We need a block that passes the load from an adjustable foot into the bottom of a hollow table leg.

Datum: the leg's bottom plane and the inner face of the leg's side panel. That panel has a groove 6 mm deep that runs from the bottom plane to 18 mm up. The leg's front and back panels are 104 mm apart, and the groove is as long. The foot's M8 stud stands upright midway between them, 5.5 mm inside the datum face, and its tip can rise 41 mm above the bottom plane. A post of 22 x 22 mm stands on the block, in the corner between the side panel, to which it is glued, and one of the other two. An arch in the visible panels starts to rise, gently, 29 mm inward of the datum face, and the block must not show there.

The foot pushes up with 1000 N at worst and is screwed in and out by hand. Four blocks per table, 20,000 a year. Dry rooms.

The stud needs a steel thread, and the thread needs wood that doesn't split, so the block is 18 mm plywood with a bought pronged M8 nut. The nut goes in from below, and the foot's push seats its flange harder: 1000 N on 302 mm² is 3.3 MPa.

The block fills the groove and the space between the panels, 104 mm long. The stud stands 5.5 mm inside the groove's upper edge, so that edge alone would let the block tip, and the post on top has to stop it. Even without help from the block's own glue, the post and the far end of the groove, 41 mm to either side of the stud, then take 500 N each: about 1 MPa on the post's 22 x 22 mm, and 3.8 MPa on the last 22 x 6 mm of the groove's edge. At 36 mm wide it reaches 30 mm inward, where the arch has risen by less than 0.1 mm, too little to see.

The 10 mm hole is 6.5 mm off the block's middle, as the stud's place demands, and goes right through, because the tip rises well above the block. The price of that place is that the nut's 22 mm flange ends 0.5 mm from the block's edge. Saw and drill are all it takes.

The model, in OpenSCAD:

```openscad
// Foot block, the way up it is fitted.
//
// The origin is the middle of its underside, on the leg's bottom plane and 12 mm inside
// the side panel's inner face; +Y points to that panel.

$fn = 96;

WIDTH = 533;
OVERHANG = 3;
BODY_W = WIDTH - 2 * OVERHANG;
APRON_T = 15;
INNER_W = BODY_W - 2 * APRON_T;
TONGUE = 6;
LEG_T = 128;
PANEL_T = 12;
FOOT_Y = 243;
FOOT_BLOCK_W = 36;
FOOT_BLOCK_T = 18;
NUT_D = 10;
LEG_GAP = LEG_T - 2 * PANEL_T;
FOOT_BLOCK_Y = INNER_W / 2 + TONGUE - FOOT_BLOCK_W / 2;
eps = 0.01;

difference() {
    translate([-LEG_GAP / 2, -FOOT_BLOCK_W / 2, 0])
        cube([LEG_GAP, FOOT_BLOCK_W, FOOT_BLOCK_T]);
    translate([0, FOOT_Y - FOOT_BLOCK_Y, -eps])
        cylinder(d = NUT_D, h = FOOT_BLOCK_T + 2 * eps);
}
```
